A round plate closes the top of a vacuum chamber, holds the fixed end of a stainless 316L bellows and carries the stem's guide. Take heights from the body ledge it rests on. That recess is 57 mm across and 2 mm deep; inside it a 53.5 mm step goes down 1.5 mm to a 48 mm mouth, and a 47 × 2 mm O-ring must arrive with the plate. A bonnet with the same 57 mm recess presses down at +4.3 mm. The bellows ends at −4.1 mm in a flat flange of 0.1 mm sheet, 30 mm outside and 21 mm inside, and needs a helium-tight joint. A bronze bush, 14 mm across and 10 mm long, enters from below; its 16 mm flange ends at −6.1 mm and stops the stem with up to 3.5 kN. The space inside the bellows must breathe upward within 9.5 mm of the axis. Plan for 1,200 a year.

Welding to a 0.1 mm bellows in high vacuum calls for the same steel, so the plate is turned from 316L bar. The sealing face, spigot, weld lip and bush bore are cut in one chucking, which keeps them concentric.

The rim is 56.94 mm across and 4.3 mm thick, to fill both recesses. A 47.9 mm spigot, 2.5 mm long, stretches the O-ring by 2%, so it stays on while the plate is lowered.

The weld lip is 30 mm across, like the bellows, and only 0.5 mm thick. It stands 1.1 mm off the spigot on a 26 mm neck, which keeps the weld's heat in the lip. A 20.5 mm cuff, 1 mm long, centres the bellows.

The 14 mm bore takes the bush as a press fit, and the stop's load pushes its flange against the cuff. A 1.5 mm breather at 8.75 mm radius comes out right at that flange's edge.

The part in CadQuery (millimetres):

```python
"""Top plate."""

import cadquery as cq

MOUTH_D = 48
SEAT_BREAK = 0.3
PLATE_D, PLATE_SUNK = 57, 2  # the top plate lies this deep in both body and bonnet
NIP = 0.3  # the bonnet stands this far off the body, so that the screws always clamp the top plate
PLAY = 0.06
BREAK = 0.5
BUSH_D = 14
BELLOWS_OD = 30
BELLOWS_ID = 21
LIP_T, LIP_GAP, LIP_NECK_D = 0.5, 1.1, 26  # the gap keeps the weld's heat in the lip
CUFF_D, CUFF_L = BELLOWS_ID - 0.5, 1  # centres the end flange, and stops short of the working folds
PLATE_T = 2 * PLATE_SUNK + NIP
PLATE_SPIGOT_D, PLATE_SPIGOT_L = MOUTH_D - 0.1, 2.5
BREATHER_D, BREATHER_R = 1.5, 8.75  # lets the inside of the bellows breathe past the bush


def weld_lip():
    """The thin rim that an end of the bellows is welded to, standing on z = 0."""
    return (
        cq.Workplane("XY")
        .circle(LIP_NECK_D / 2).extrude(LIP_GAP)
        .faces(">Z").workplane().circle(BELLOWS_OD / 2).extrude(LIP_T)
        .faces(">Z").workplane().circle(CUFF_D / 2).extrude(CUFF_L)
        .faces(">Z").edges().chamfer(SEAT_BREAK)
    )


spigot = (
    cq.Workplane("XY")
    .circle(PLATE_SPIGOT_D / 2).extrude(-PLATE_SPIGOT_L)
    .faces("<Z").edges().chamfer(BREAK)
)

plate = (
    cq.Workplane("XY")
    .circle((PLATE_D - PLAY) / 2).extrude(PLATE_T)
    .edges("%CIRCLE").chamfer(BREAK)
    .union(spigot)
    .union(weld_lip().rotate((0, 0, 0), (1, 0, 0), 180).translate((0, 0, -PLATE_SPIGOT_L)))
    .faces(">Z").workplane().hole(BUSH_D)
    .faces("<Z").edges(cq.selectors.RadiusNthSelector(0)).chamfer(SEAT_BREAK)
    .faces(">Z").workplane(origin=(0, 0, 0)).pushPoints([(0, BREATHER_R)]).hole(BREATHER_D)
)

result = plate
```
